Sits between a robot's wooden deck and the receiver board that hangs below it. Datum: midway between the board's two screws, which lie on the y axis; mm.

- Board: 44 × 54 × 1.6, two M2 screws 47 apart that also pass through the deck.
- Soldered pins stand 1.8 out of the board toward the deck. The nearest rows are at y = ±23, from 5.3 off the y axis outward, and at y = 16, from 14.7 off it. The charging socket's legs end inside the board, but their soldered slots begin 4.4 off the y axis on one side, at y = 20.6 and 24.4.
- The pins must not touch wood, and the board must not rock or bow when an opponent hits the deck.
- The screws are 10 long; deck (2.5), board and a 2.2 nut share that length with this part.
- 5,000 a year.

This is a spacer that has to avoid the pins. They stand 1.8 mm proud, so a sheet of 2.5 mm plywood clears them by 0.7 mm. The screws allow it: 2.5 + 2.5 + 1.6 + 2.2 = 8.8 mm of their 10.

In plan the pad is a cross. The waist is as wide as the board, 44 mm, and 27 mm long, so it ends at y = ±13.5, short of the pins at y = 16. It keeps the board from rocking about the line of its two screws. A tongue 7 mm wide runs the full 54 mm and puts wood under both screws; the nearest pins start 1.8 mm beside it, measured to their centres. Not all of that is free: the 2.5 mm holes in pad and board let the two shift by 0.5 mm on M2 screws, and half a solder joint takes about 0.65 mm. With a tongue 9 mm wide, solder could overlap the wood by 0.35 mm, and the charging socket's slots would reach 0.1 mm under its edge even when all is centred. The 7 mm leave 0.65 mm at the pins' solder and 0.4 mm at the slots after the same shift, and 2.25 mm of wood beside each screw hole.

The board's corners are left without backing, so they flex a little when a plug is pushed in. The laser cuts the outline, with 1.5 mm corner radii, and two 2.5 mm holes.

CAD program (CadQuery, mm):

```python
"""Board pad. Backs the receiver and leaves room for the sockets' pins at its corners."""

import cadquery as cq

PLY = 2.5  # basswood model plywood, 2.4 to 2.6
BOARD_W = 44
BOARD_L = 54
BOARD_PITCH = 47
BOARD_HOLE_D = 2.5
PAD_WAIST = 27
PAD_TONGUE = 7  # clears the solder beside it, even when pad and board shift on their screws

pad = (
    cq.Workplane("XY")
    .rect(BOARD_W, PAD_WAIST)
    .extrude(PLY)
    .union(cq.Workplane("XY").rect(PAD_TONGUE, BOARD_L).extrude(PLY))
    .edges("|Z")
    .fillet(1.5)
    .faces(">Z")
    .workplane(origin=(0, 0, PLY))
    .pushPoints([(0, -BOARD_PITCH / 2), (0, BOARD_PITCH / 2)])
    .hole(BOARD_HOLE_D)
)

result = pad
```
